- Sits between a servo's circuit board and its bottom cover. It insulates the board's underside and pushes the board up, so that the sensor on it cannot drop out of its gear.
- Datum: the sensor's axis on the board's underside, y toward the cable end; mm.
- Cover: a cross rib 0.9 wide at y −0.5, its top 1.35 below the board.
- Keep clear: sensor pins at x 4.3, y −1.6, 0 and 1.6; motor wires at (0.1, −4.7) and (3.1, −4.7); lead joints at y 3.9.
- It must stay on the board while the board is put in upside down.
- −10 to 50 °C; 200,000 a year.

A soft spring is wanted here, because the gap of 1.35 mm varies with the mouldings and a hard block would either rattle or bend the board. Foam 2 mm thick is squeezed by 0.65 mm, about a third, and still presses if the gap opens a little.

The pad is 6 by 4 mm. Centred 0.5 mm from the sensor's axis, over the rib, it stays clear of the sensor pins, the motor wires and the lead's joints. Self-adhesive strip holds it to the board during assembly, and a steel-rule die cuts it in one stroke. The corners are rounded to 0.5 mm.

CAD program (build123d, mm):

```python
"""Insulating pad, drawn unsqueezed, z up toward the board.

The origin is the middle of its lower face: at y -0.5 from the sensor's axis, and 2 mm below the board's underside.
"""

from build123d import *

PAD_W = 6
PAD_L = 4
PAD_T = 2
PAD_R = 0.5

# Foam pad that insulates the board's underside and holds it up under the potentiometer
with BuildPart() as pad:
    with BuildSketch():
        RectangleRounded(PAD_W, PAD_L, PAD_R)
    extrude(amount=PAD_T)

result = pad.part
```
